A motorised slide hangs upside down over open sample cups, and its greased screw and oiled rails must not drip into them. Heights count from the back of the slide's base toward the cups. End blocks stand on both ends of the 360 mm long base and reach 64 mm; each has two M3 threads there, 7 mm beyond the base's end and 36 mm either side of the middle. The slider runs the length between them and must pass round the cover: its body reaches 50 mm, its two wings are 93 mm apart inside, and a plate closes them at 70 mm. The base's side walls end at 40 mm, and a grease gun must get in from the side with the cover on. Twenty a year.

What drips has to be caught, so the cover is a shallow channel with its lips turned toward the base, which means upward as the slide hangs. I cut it from 1.5 mm 5052, fold it twice and anodise it.

At 90 mm wide it has 1.5 mm to each wing. The sheet lies between 64 and 65.5 mm, which leaves 4.5 mm to the moving plate. The lips reach back to 55.5 mm, so they clear the slider's body by 5.5 mm and still leave 15.5 mm above the base's walls for the grease gun.

The flat runs 14 mm past each end of the base, onto the blocks, and four M3 screws hold it. The lips stop 1 mm short of each block, to clear it; left open, these gaps let oil on the flat run out at all four corners and drip into the cups. So I seal both ends. Before the cover goes on, its flat and the blocks are wiped free of oil, and a 3 mm bead of oil-resistant sealant is laid across the flat where each block's edge will lie, from lip to lip and into the gaps. The screws press it against the block, so that no oil creeps between the two either. It cures for a day before the slide is hung, and a cover that has been taken off needs new beads. The lips also stiffen it: a flat strip would sag about 0.5 mm over the 374 mm between screws, and the folded one far less.

The part in FreeCAD (millimetres):

```python
"""Y cover. z = 0 is the sheet's face on the end blocks, 64 mm from the back of the base; z runs toward the cups."""

import math
import FreeCAD as App
import Part
from FreeCAD import Vector

SHEET = 1.5
CAP_T = 14
STRIP_W, STRIP_LIP, STRIP_SCREW_X, STRIP_SCREW_Y = 90, 10, 7, 36
Y_LENGTH = 360
CLEAR = {3: 3.4, 4: 4.5, 5: 5.5, 6: 6.6, 8: 9}
Y, Z = Vector(0, 1, 0), Vector(0, 0, 1)


def flange(a, b, out, inward, t, leg, angle=90):
    """A bend of radius t and its flat leg, on the sheet's edge a to b. These lie on the face that becomes the inside."""
    def direction(degrees):
        return out * math.cos(math.radians(degrees)) + inward * math.sin(math.radians(degrees))

    def rim(r, turn):
        return a + inward * t + direction(turn - 90) * r

    on = direction(angle) * leg
    section = Part.Wire([
        Part.Arc(rim(t, 0), rim(t, angle / 2), rim(t, angle)).toShape(),
        Part.LineSegment(rim(t, angle), rim(t, angle) + on).toShape(),
        Part.LineSegment(rim(t, angle) + on, rim(2 * t, angle) + on).toShape(),
        Part.LineSegment(rim(2 * t, angle) + on, rim(2 * t, angle)).toShape(),
        Part.Arc(rim(2 * t, angle), rim(2 * t, angle / 2), rim(2 * t, 0)).toShape(),
        Part.LineSegment(rim(2 * t, 0), rim(t, 0)).toShape(),
    ])
    return Part.Face(section).extrude(b - a)


length = Y_LENGTH

y, x = STRIP_W / 2 - 2 * SHEET, length / 2 - 1  # the lips stop 1 short of each end block; a bead of sealant closes the gaps
strip = Part.makeBox(length + 2 * CAP_T, 2 * y, SHEET, Vector(-length / 2 - CAP_T, -y, 0))
lips = [
    flange(Vector(-x, s * y, 0), Vector(x, s * y, 0), Y * s, Z * -1, SHEET, STRIP_LIP - 2 * SHEET)
    for s in (-1, 1)
]
strip = strip.multiFuse(lips).removeSplitter()

screw_x = length / 2 + STRIP_SCREW_X
holes = [
    Part.makeCylinder(CLEAR[3] / 2, SHEET + 2, Vector(i * screw_x, j * STRIP_SCREW_Y, -1))
    for i in (-1, 1)
    for j in (-1, 1)
]
strip = strip.cut(Part.makeCompound(holes))

result = strip
Part.show(result)
```
